This is the top panel of the front half of a patrol robot's shell. Origin: floor under the robot's middle; y forward, z up.

- Rear half: meets it at y −20, with a 1.6 mm gap.
- Side panels: meet it along a crease at z 396, x ±250 at y −20, ±264 at y 90, ±251 at y 300.
- Front panel: meets it at y 300, where its top edge is at z 460 between x ±234.
- Tower: octagonal, 276 x 260 mm with 32 mm corners, 3 mm wall, centred at y −22, foot at z 501.5. Rain must not run in under it.
- Two 20 mm posts at x ±64, y 50, stand inside the tower.
- For service the half drops 5 mm and slides out forward.
- Steering motors reach z 459 at x ±195, y 165. A scanner bracket, x ±74, passes at z 509, then runs down the front of both posts, y 59 to 64, to z 442. Its screw heads there reach y 67.
- Sun, rain, a leaning hand. 80 a year.

A panel half a metre wide, at 80 a year, suits vacuum forming: one single-sided tool, and ASA sheet that stands up to sun. The wall is 3 mm. Hot sheet can't follow a sharp crease, so each outward one has an inside radius of 3 mm. The hollow creases, along the foot of the fins, round the slope that lifts the deck from the bonnet to z 500 at the tower's foot, and round the step under the tower, get theirs from the cutter: the tool is finished with a ball-nosed one of 12 mm, and no smaller one follows it. That leaves a radius of 6 mm in each on the tool, and 3 mm on the sheet's upper side. The model keeps them sharp, since the fins run out to nothing toward the front panel, where a drawn radius would have no wall to lie against.

The bonnet is 492 mm high behind and falls to 460 at the front panel, above the motors and below the scanner's bracket. A raised fin runs along each side.

Under the tower the deck rises in a step with sloping sides to z 506, well inside the tower's wall. Water would have to climb 4.5 mm past the foot to get in. When the half drops 5 mm, the step clears the foot by 0.5 and slides out.

The posts and the scanner's bracket need a way through, so a notch 156 mm wide runs from y 72 back to the open rear edge. It leaves 4 mm beside each post. Four 4.5 mm tooling holes are on the step, where the tower hides them.

The model, in FreeCAD:

```python
"""Nose deck."""

import math
import FreeCAD as App
import Part
from FreeCAD import Vector

WALL = 3
OVERRUN = 12
EDGE_R = 3  # inside each outward crease, since a hot sheet needs a radius; hollow creases are drawn sharp, and get 6 on the tool from its 12 mm ball-nosed cutter
CORE = WALL + EDGE_R
WAIST_GAP = 1.6
TAIL_SEAM = -308
NOSE_SEAM = 300
CREASE_Z = 396
BROW_IN = (86, -341, 471)
BROW_SEAM = (261, TAIL_SEAM, 470)
RIDGE = (180, -160, 494)
CREASE = (278, TAIL_SEAM, CREASE_Z)
WAIST_TOP = (243, -20, 465)
WAIST = (250, -20, CREASE_Z)
PEAK, PEAK_IN, SHOULDER = (208, 90, 508), (186, 20, 486), (251, 200, 478)
HIP = (264, 90, CREASE_Z)
NOSE_BROW = (234, NOSE_SEAM, 460)
NOSE_HIP = (251, NOSE_SEAM, CREASE_Z)
TAIL_TOP_BLOCK = [
    (BROW_IN, BROW_SEAM, RIDGE), (BROW_SEAM, RIDGE, WAIST_TOP), (BROW_SEAM, CREASE, WAIST_TOP), (CREASE, WAIST_TOP, WAIST),
    ((0, -160, 494), RIDGE, (0, 40, 488)), ((0, 40, 488), (1, 40, 488), (0, 60, 400))]
FIN_BLOCK = [
    (PEAK, WAIST_TOP, PEAK_IN), (PEAK, WAIST_TOP, SHOULDER), (PEAK, SHOULDER, NOSE_BROW), (PEAK, PEAK_IN, NOSE_BROW), (WAIST_TOP, SHOULDER, HIP), (SHOULDER, HIP, NOSE_HIP),
    (SHOULDER, NOSE_HIP, NOSE_BROW), (WAIST_TOP, HIP, WAIST), ((150, 0, 470), (150, 1, 470), (140, 0, 400)), ((0, -60, 470), (1, -60, 470), (0, -70, 400))]
BONNET_BLOCK = [
    ((0, 130, 492), (1, 130, 492), (0, -60, 492)), ((0, 130, 492), (1, 130, 492), NOSE_BROW), ((170, 130, 492), (170, -60, 492), (235, 130, 472)),
    (NOSE_BROW, (220, -60, 460), (240, NOSE_SEAM, CREASE_Z)), ((0, -60, 492), (1, -60, 492), (0, -70, 400))]
PAN_Y = -22
TOWER_FOOT_Z = 500
RAIN_STEP_H = 6
MAST_NOTCH = (78, 94)
TOWER_FOOT = (138, 130, 32)
UP = Vector(0, 0, 1)
DOWN = Vector(0, 0, -1)
CLEARANCE = {3: 3.4, 4: 4.5, 5: 5.5, 6: 6.6, 8: 9}
RAIN_STEP_Z = TOWER_FOOT_Z + RAIN_STEP_H


def block(x, y, z):
    return Part.makeBox(x[1] - x[0], y[1] - y[0], z[1] - z[0], Vector(x[0], y[0], z[0]))


def both_sides(half):
    return [*half, *((-u, v) for u, v in reversed(half))]


def faceted(facets, inside, wall=0.0, both=False):
    """The solid behind the facets, less a wall; both: with their mirror images on the left."""
    solid = block((-350, 350), (-500, 500), (CREASE_Z - OVERRUN, 1120))
    seen = set()
    for side in (1, -1) if both else (1,):
        for facet in facets:
            a, b, c = (Vector(side * x, y, z) for x, y, z in facet)
            normal = (b - a).cross(c - a)
            normal.normalize()
            if normal.dot(a - Vector(*inside)) < 0:
                normal = normal * -1
            key = tuple(round(v, 4) + 0 for v in (normal.x, normal.y, normal.z, normal.dot(a)))
            if key not in seen:
                seen.add(key)
                beyond = block((-2000, 2000), (-2000, 2000), (0, 2000))
                beyond.Placement = App.Placement(a - normal * wall, App.Rotation(UP, normal))
                solid = solid.cut(beyond)
    return solid.Solids[0]


def octagon(half_width, half_length, corner, wall=0.0):
    w, l, c = half_width - wall, half_length - wall, corner - wall * (2 - math.sqrt(2))
    return both_sides([(w - c, PAN_Y - l), (w, PAN_Y - l + c), (w, PAN_Y + l - c), (w - c, PAN_Y + l)])


def taper(low, z0, high, z1):
    low = [(x, y, z0) for x, y in low]
    high = [(x, y, z1) for x, y in high]
    sides = [(low[i - 1], low[i], high[i]) for i in range(len(low))]
    return faceted([low[:3], high[:3], *sides], (0, PAN_Y, (z0 + z1) / 2))


def top_core():
    """The convex solids that make up the core."""
    base = CREASE_Z - OVERRUN
    ends = [((0, y + s * OVERRUN, 520), (1, y + s * OVERRUN, 520), (0, y + s * (OVERRUN + 7), base)) for y, s in ((TAIL_SEAM, -1), (NOSE_SEAM, 1))]
    fin = faceted(FIN_BLOCK + ends, (200, 150, 420), CORE)
    plinth = taper(octagon(*TOWER_FOOT, CORE - 24), TOWER_FOOT_Z - CORE - 24, octagon(*TOWER_FOOT, CORE - 4), TOWER_FOOT_Z - CORE)
    rain_step = taper(octagon(*TOWER_FOOT, CORE + WALL + 1), TOWER_FOOT_Z - CORE - 2, octagon(*TOWER_FOOT, CORE + WALL + 10), RAIN_STEP_Z - CORE)
    tail_top = faceted(TAIL_TOP_BLOCK + ends, (0, -150, 420), CORE, True)
    bonnet = faceted(BONNET_BLOCK + ends, (0, 100, 420), CORE, True)
    return [bonnet, tail_top, plinth, rain_step, fin, fin.mirror(Vector(0, 0, 0), Vector(1, 0, 0))]


def grown(solid, by):
    return solid.makeOffsetShape(by, 0.0001, join=0)


def formed(core, trim):
    """The sheet as it lies on the tool, trimmed to a box."""
    first, *others = [grown(solid, CORE).common(trim) for solid in core]
    sheet = first.multiFuse(others)
    for solid in core:
        sheet = sheet.cut(grown(solid, EDGE_R))
    return sheet.removeSplitter()


def mast_notch():
    """Open to the waist, so that the deck slides in round the posts."""
    x = MAST_NOTCH[0]
    notch = block((-x, x), (PAN_Y - OVERRUN, PAN_Y + MAST_NOTCH[1]), (RAIN_STEP_Z - WALL - 1, RAIN_STEP_Z))
    corners = [e for e in notch.Edges if e.BoundBox.ZLength > WALL]
    return notch.makeFillet(9, corners)


panel = formed(top_core(), block((-300, 300), (WAIST[1] + WAIST_GAP / 2, NOSE_SEAM), (CREASE_Z, 600)))
panel = panel.cut(mast_notch())

# tooling holes, under the tower
for side in (-1, 1):
    for y in (20, 80):
        at = Vector(side * (MAST_NOTCH[0] + 18), PAN_Y + y, RAIN_STEP_Z)
        panel = panel.cut(Part.makeCylinder(CLEARANCE[4] / 2, WALL + 1, at, DOWN))

result = panel
Part.show(result)
```
